A fork that stacks empty pallets slides up and down between two upright tracks. Design the track; it stands on a steel base and is held only there.

Heights are from the base's top. On each side the fork has two combined bearings, 62.5 mm in diameter. Their centres lie at 65 and 335 mm with the fork down, and the fork rises 200 mm. The rolling rings lie 12 to 32 mm out from the fork's side plate. A small side roller on each bearing runs on a face 37.5 mm out from that plate.

The load hangs far out on one side, so the bearings press in opposite directions, at right angles to the side thrust, with up to 3.3 kN each. The track must guide both ways. Pallet splinters and damp are normal. 12 a year.

The bearings push both ways and need a third face for side thrust, which makes the track a channel. I use the rolled mast profile in S235, 80 x 36 mm with 8.5 mm walls. It is 63 mm wide inside, so a 62.5 mm ring has 0.5 mm of play and rolls on one flange at a time. The web's inner face serves the side roller.

The rings run from 34 to 566 mm over the base. A length of 600 mm leaves 34 mm of track beyond them at each end.

Held only at its foot, the track takes the bearings' couple: 3.3 kN x 270 mm = 891 N m. On 24,000 mm³ that is 37 MPa. A ring presses on its flange 15.5 mm from the web; if 60 mm of the flange's length shares that, it bends with about 71 MPa.

The piece is a plain sawn length, with no holes. It is welded to the base.

CAD program (CadQuery, mm):

```python
"""Magazine track."""

import cadquery as cq

TRACK_W, TRACK_H, TRACK_WALL = 80, 36, 8.5  # the rolled mast profile in which the combined bearings run, as a plain channel
MAGAZINE_TRACK_L = 600


def channel_section(w, h, wall):
    """A channel with its back on y = 0, open toward +y."""
    outer = w / 2
    inner = outer - wall
    return cq.Workplane("XY").polyline(
        [
            (-outer, 0),
            (outer, 0),
            (outer, h),
            (inner, h),
            (inner, wall),
            (-inner, wall),
            (-inner, h),
            (-outer, h),
        ]
    ).close()


track = channel_section(TRACK_W, TRACK_H, TRACK_WALL).extrude(MAGAZINE_TRACK_L)

result = track
```
